- The stop against which a welding torch's slip-on nozzle is pushed home, just behind the arc.
- Datum: the shoulder of a PTFE insulator, 31 mm across, on which the band's rear face rests.
- The insulator's seat, 23.08 mm across, runs forward for 6 mm.
- A PTFE washer, 25.08 mm across and 2 mm thick, follows directly. A screwed head clamps it from the front.
- The copper nozzle's rear face, from 25.1 to 26.4 mm across, arrives at 8 mm.
- A knock on the nozzle pushes it back with 71 N.
- The insulator here may reach about 215 °C, and the stop must not work loose.
- It must stay below 30 mm diameter, to follow the nozzle into narrow joints.
- 1,500 a year.

PTFE at 215 °C would creep under a nozzle that is pushed home again and again, so the stop is metal. Brass C360 is turned from tube and parted off, then faced and bored at the front in a collet.

The outside is 29 mm. The flat front face therefore covers the nozzle's whole rim, and 71 N over its 52 mm² is only 1.4 MPa.

The bore has two steps: 23 mm for 6 mm on the insulator and 25 mm for 2 mm round the washer. Both PTFE pieces are 0.08 mm oversize and press in. The step between the two bores is what holds the band. It is shut in between insulator and washer, so even if the plastic relaxes with heat and the press fits go slack, the band can't come off.

The price is that brass leads heat from the nozzle back into the insulator.

The part in CadQuery (millimetres):

```python
"""Brass band."""

import cadquery as cq

BAND_S = 47
NOZZLE_S = 55
WASHER_T = 2  # the PTFE washer keeps the heat of the screwed head off the insulator
BAND_L = NOZZLE_S - BAND_S
BAND_SEAT = 23
WASHER_SEAT = 25
BAND_OUTSIDE = 29

inner = cq.selectors.RadiusNthSelector(0)
outer = cq.selectors.RadiusNthSelector(-1)

result = (
    cq.Workplane("XY")
    .circle(BAND_OUTSIDE / 2)
    .extrude(BAND_L)
    .faces(">Z")
    .workplane()
    .cboreHole(BAND_SEAT, WASHER_SEAT, WASHER_T)
    .faces("<Z")
    .edges(outer)
    .chamfer(0.3)
    .faces(">Z")
    .edges(outer)
    .chamfer(0.6)
    .faces("<Z")
    .edges(inner)
    .chamfer(0.4)
)
```
